The upper frame carries a hand-posed 1:50 model tiltrotator. Origin: where tilt and rotation axes cross; x forward along the tilt axis, z up.

- The rotator housing swings 35 degrees each way on two 1.15 mm pins along x, knurled to 1.3 under their heads. Rubber rings, 4 mm across with a 1 mm cord, lie against its faces at x = 6.93 and -5.73 and must be squeezed to 0.72. At full tilt it rises, between y = 4.5 and 5.4 on either side, to z = 3.0 ahead of x = -0.5 and to 2.5 behind. The frame is lowered over it.
- The adapter above is 8.7 wide and reaches down to z = 4.1. Cross pins of 1.15 hold it at (x, z) = (3.1, 5.95) and (-7.6, 5.5). The rear one is pressed into the frame, knurled to 1.3 under a head 1.5 across and 0.3 high, which lies on the plate at y = 5.4. The adapter's studs span 9.7 at x = -3.3, above z = 7.6.
- Two cylinder collars, 3.4 across, turn about x on 0.8 mm pins, knurled to 0.95 under their heads, at x = -3.85, y = ±7.55, z = 4.12. Each can push up with 18 N and sideways with 31 N.

The housing may be pulled down with 20 N. We need 3,000 a year, for indoor display.

Everything hangs from this piece, yet it must leave room for an adapter inside and a swinging housing below. That makes it an open box, die-cast in zinc: the die halves core the inside, and four slides form the sides and ends.

The side plates are 0.9 mm thick and 9.0 apart, which leaves 0.15 beside the adapter. Over the housing their lower edge lies at z = 2.6 behind x = -0.5, where the housing rises to 2.5, and at 3.2 or higher ahead, where it rises to 3.0.

The end walls narrow to round lugs of 2.15 radius. Their inner faces lie at x = 7.65 and -6.45, which squeezes the rings to 0.72, and a 0.4 chamfer leads them over the rings. Bosses lengthen the pins' seats.

Each collar sits between two brackets 3.6 apart. One bracket takes 9 N upward at 2.15 from the plate: 9 × 2.15 / (1.1 × 2.3² / 6) = 20 MPa. Half the sideways push adds 15.5 / (1.1 × 2.3) = 6 MPa, and zinc bears both. The pin holes are drilled, since the pins need true seats.

The rear cross pin's head needs 0.75 round its axis, but a whole boss and pad on the rear bracket on that side would come within 0.63, and the pin couldn't be pushed home. So both have a relief 1.6 across round that axis, open outward along y and down to the plate at y = 5.4; the side's slide forms it. At the boss's end this leaves 0.23 of wall over the collar pin's hole, but 1.3 of the seat's 1.6 keeps the full 0.43.

The part in CadQuery (millimetres):

```python
"""Upper frame."""

import cadquery as cq
from math import asin, atan2, cos, hypot, radians, sin, tan

DRAFT = 1  # degrees, on cores and slides
EDGE, FINE_EDGE = 0.25, 0.15  # radii of cast edges
LEAD_IN = 0.1  # rounds the rims of the lugs' bosses
POINT = 118  # a drill's point
BREAKOUT = 0.3  # a drill runs so far past a through hole
CYLINDER_X, LEAN = -3.85, 13
EYE = (6.0, -2.6)  # y, z from the tilt axis
EYE_TO_TRUNNION = 6.9
TRUNNION = (EYE[0] + EYE_TO_TRUNNION * sin(radians(LEAN)), EYE[1] + EYE_TO_TRUNNION * cos(radians(LEAN)))
TRUNNION_SEAT = 0.85
FRAME_HALF, FRAME_INSIDE, FRAME_EDGE = 5.4, 4.5, 0.3
FRAME_PARTING = 3.0
FRONT_WALL, FRONT_Z = (7.6, 8.9), (2.65, 6.35)
FRONT_BEVEL = (0.45, 1.2)  # deep, high: thins the front wall toward its top
REAR_WALL, REAR_WALL_TOP = (-7.5, -6.4), 3.4
FRAME_SIDE = [(FRONT_WALL[1], FRONT_Z[0], 0.35), (FRONT_WALL[1], FRONT_Z[1], 0.5), (3.3, 7.75, 1.2), (0.6, 6.75, 5), (-2.9, 7.6, 1), (-5.2, 6.9, 3),
              (-8.2, 7.4, 1.2), (-9.4, 6.3, 1.2), (-9.2, 4.3, 2), (-7.7, 0.45, 0.7), (-6.0, 0.45, 0.6), (-5.5, 2.6, 0.4),
              (-0.75, 2.6, 0.3), (-0.5, 3.2, 0.2), (7.4, 3.7, 0.5), (7.55, FRONT_Z[0], 0)]
LUG_R, LUG_RELIEF = 2.15, 0.2
LUG_LEAD = 0.4  # a chamfer all round each lug's inner edge leads it over its friction ring
FRONT_LUG = [(4.4, 3.0, 0), (4.4, 2.7, 0), (2.85, 2.1, 1.8)]  # from the wall down toward the round end
REAR_LUG = [(4.4, 1.6, 0), (4.4, 1.1, 0), (2.4, 0.9, 0.8)]
ARCH = (4.3, 2.6, 3.35)  # the recess over the front lug: half width, foot, crown
REAR_WINDOW = [(-1.2, 2.75, 0.2), (-0.8, 2.0, 0.2), (0.8, 2.0, 0.2), (1.2, 2.75, 0.2)]
BOSS_D, BOSS_H = 2.8, 0.5
BOLT_D, BOLT_H, BOLT_CIRCLE, BOLTS = 0.5, 0.15, 2.05, 7
PAD = (1.7, 2.6, 0.3)  # under each bracket: long, high, thick
BRACKET, BRACKET_GAP, BRACKET_CORNER = (1.1, 2.3, 3.25), 3.6, 0.3  # thick, high, standing out
BRACKET_BOSS = (1.7, 0.5)  # across, long
BRACKET_BOLT = (0.6, 0.25, 1.2)  # across, high, apart
LOCK_AT, LOCK_HOLE = (3.1, 5.95), 1.2
BAR_AT, BAR_RELIEF = (-7.6, 5.5), 1.6  # the rear cross pin; across the room for its head beside the far bracket
TILT_SEAT = 1.2
SIDES = (-1, 1)
THROUGH = 12  # more than any half size


def slope(height):
    return abs(height) * tan(radians(DRAFT))


def point_depth(across):
    return across / 2 / tan(radians(POINT / 2))


BOSS_X = (REAR_WALL[0] - BOSS_H, FRONT_WALL[1] - LUG_RELIEF + BOSS_H)
LUG_X = (REAR_WALL[1] - slope(FRAME_PARTING), FRONT_WALL[0] + slope(FRAME_PARTING))
TILT_HOLES = [((x, 0, 0), (-way, 0, 0), TILT_SEAT, abs(x - lug) + BREAKOUT) for x, lug, way in zip(BOSS_X, LUG_X, SIDES)]
LOCK_HOLES = [((x, side * FRAME_HALF, z), (0, -side, 0), LOCK_HOLE, 2 * FRAME_HALF + BREAKOUT) for (x, z), side in zip((LOCK_AT, BAR_AT), SIDES)]
BRACKET_HOLES = [((CYLINDER_X + way * (BRACKET_GAP / 2 + BRACKET[0] + BRACKET_BOSS[1]), side * TRUNNION[0], TRUNNION[1]), (-way, 0, 0), TRUNNION_SEAT, BRACKET[0] + BRACKET_BOSS[1] + BREAKOUT)
                 for side in SIDES for way in SIDES]
FRAME_HOLES = TILT_HOLES + LOCK_HOLES + BRACKET_HOLES


def outline(corners):
    """A sketch through corners (u, v, radius), each rounded by its radius."""
    points = [corner[:2] for corner in corners]
    clockwise = sum(a[0] * b[1] - a[1] * b[0] for a, b in zip(points, points[1:] + points[:1])) < 0
    if clockwise:
        points = points[::-1]
    sketch = cq.Sketch().polygon(points + points[:1])
    for u, v, radius in corners:
        if radius:
            sketch = sketch.reset().vertices(cq.selectors.NearestToPointSelector((u, v, 0))).fillet(radius)
    return sketch.reset()


def waist(half, parting, reach=THROUGH):
    """The section of two cores that meet at the parting, each with its draft."""
    wide = half + slope(reach)
    return outline([(side * u, parting + side * v, 0) for side in SIDES for u, v in ((wide, -reach), (half, 0), (wide, reach))])


def prism(plane, sketch, half):
    """A sketch extruded by half to either side of its plane."""
    return cq.Workplane(plane).workplane(offset=-half).placeSketch(sketch).extrude(2 * half)


def drill_bit(across, depth):
    return (
        cq.Workplane("XZ")
        .polyline([(0, -BREAKOUT), (across / 2, -BREAKOUT), (across / 2, depth), (0, depth + point_depth(across))])
        .close()
        .revolve(360, (0, 0), (0, 1))
    )


def tilt_lug(shoulder, wall, way):
    """A lug that narrows to a round end, with its boss and ring of bolt heads facing that way along x."""
    y, z, _ = shoulder[-1]
    lean = asin(LUG_R / hypot(y, z)) - atan2(y, z)
    half = shoulder + [(LUG_R * tan(radians(45) + lean / 2), -LUG_R, LUG_R - 0.01)]
    inner, outer = ("<X", ">X")[::way]
    face = cq.Plane(origin=(wall[way > 0], 0, 0), xDir=(0, 0, 1), normal=(way, 0, 0))
    boss = cq.Workplane(face).circle(BOSS_D / 2).extrude(BOSS_H)
    bolts = (
        cq.Workplane(face)
        .workplane(offset=BOSS_H)
        .polarArray(BOLT_CIRCLE / 2, 0, 360, BOLTS)
        .circle(BOLT_D / 2)
        .extrude(BOLT_H)
    )
    return (
        cq.Workplane("YZ", origin=(wall[0], 0, 0))
        .placeSketch(outline(half + [(-u, v, r) for u, v, r in half[::-1]]))
        .extrude(wall[1] - wall[0])
        .faces(outer).edges().filter(lambda edge: edge.Center().z < shoulder[1][1]).fillet(EDGE)
        .faces(inner).edges().filter(lambda edge: edge.Center().z < shoulder[1][1]).chamfer(LUG_LEAD)
        .union(boss)
        .faces(outer).edges().fillet(LEAD_IN)
        .union(bolts)
    )


def trunnion_brackets():
    """The two bearing blocks on the frame's near side; the collar swings between them."""
    wall = cq.Plane(origin=(CYLINDER_X, EDGE - FRAME_HALF, TRUNNION[1]), xDir=(1, 0, 0), normal=(0, -1, 0))
    apart = BRACKET_GAP + BRACKET[0]

    def pair(long, high):
        return cq.Sketch().rarray(apart, 1, 2, 1).rect(long, high).reset().vertices().fillet(BRACKET_CORNER).reset()

    pads = cq.Workplane(wall).placeSketch(pair(*PAD[:2])).extrude(PAD[2] + EDGE)
    blocks = cq.Workplane(wall).placeSketch(pair(*BRACKET[:2])).extrude(BRACKET[2] + EDGE, taper=DRAFT)
    bolts = (
        cq.Workplane(wall)
        .workplane(offset=BRACKET[2] + EDGE)
        .rarray(apart, BRACKET_BOLT[2], 2, 2)
        .circle(BRACKET_BOLT[0] / 2)
        .extrude(BRACKET_BOLT[1])
    )
    brackets = pads.union(blocks).faces("<Y").edges().fillet(FINE_EDGE).union(bolts)
    y, z = -TRUNNION[0], TRUNNION[1]
    r = BRACKET_BOSS[0] / 2
    for way in SIDES:
        boss = (
            cq.Workplane("YZ", origin=(CYLINDER_X + way * apart / 2, 0, 0))
            .moveTo(EDGE - FRAME_HALF, z - r)
            .lineTo(y, z - r)
            .threePointArc((y - r, z), (y, z + r))
            .lineTo(EDGE - FRAME_HALF, z + r)
            .close()
            .extrude(way * (BRACKET[0] / 2 + BRACKET_BOSS[1]))
        )
        brackets = brackets.union(boss)
    return brackets


def frame_casting():
    deep, high = FRONT_BEVEL
    bevel = [(FRONT_WALL[0] - deep, FRONT_Z[1] - 2 * high, 0), (FRONT_WALL[0] + 2 * deep, FRONT_Z[1] + high, 0), (FRONT_WALL[0] - deep, FRONT_Z[1] + high, 0)]
    rear = [(-THROUGH, -THROUGH, 0), (REAR_WALL[0], -THROUGH, 0), (REAR_WALL[0], REAR_WALL_TOP, 0), (0, REAR_WALL_TOP, 0), (0, THROUGH, 0), (-THROUGH, THROUGH, 0)]
    room = prism("XZ", waist((FRONT_WALL[0] - REAR_WALL[1]) / 2, FRAME_PARTING), THROUGH).translate(((FRONT_WALL[0] + REAR_WALL[1]) / 2, 0, 0))
    between = prism("YZ", waist(FRAME_INSIDE, FRAME_PARTING), THROUGH)
    arch = (
        cq.Workplane("YZ", origin=(FRONT_WALL[1], 0, 0))
        .moveTo(-ARCH[0], ARCH[1])
        .threePointArc((0, ARCH[2]), (ARCH[0], ARCH[1]))
        .close()
        .extrude(-LUG_RELIEF)
    )
    window = cq.Workplane("YZ", origin=(REAR_WALL[0], 0, 0)).placeSketch(outline(REAR_WINDOW)).extrude(-REAR_WALL[0])
    near = trunnion_brackets()
    bar_relief = cq.Workplane("XZ", origin=(0, FRAME_HALF, 0)).moveTo(*BAR_AT).circle(BAR_RELIEF / 2).extrude(-THROUGH)
    return (
        prism("XZ", outline(FRAME_SIDE), FRAME_HALF)
        .faces("<Y or >Y").edges().fillet(FRAME_EDGE)
        .cut(prism("XZ", outline(rear), THROUGH).intersect(between))
        .cut(arch)
        .union(tilt_lug(FRONT_LUG, (FRONT_WALL[0], FRONT_WALL[1] - LUG_RELIEF), 1))
        .union(tilt_lug(REAR_LUG, REAR_WALL, -1))
        .cut(room.intersect(between))
        .cut(prism("XZ", outline(bevel), THROUGH).intersect(between))
        .cut(window)
        .union(near)
        .union(near.mirror("XZ"))
        .cut(bar_relief)
    )


piece = frame_casting()
for at, way, *sizes in FRAME_HOLES:
    place = cq.Plane(origin=at, normal=way).location
    piece = piece.cut(cq.Workplane(obj=drill_bit(*sizes).val().moved(place)))

result = piece
```
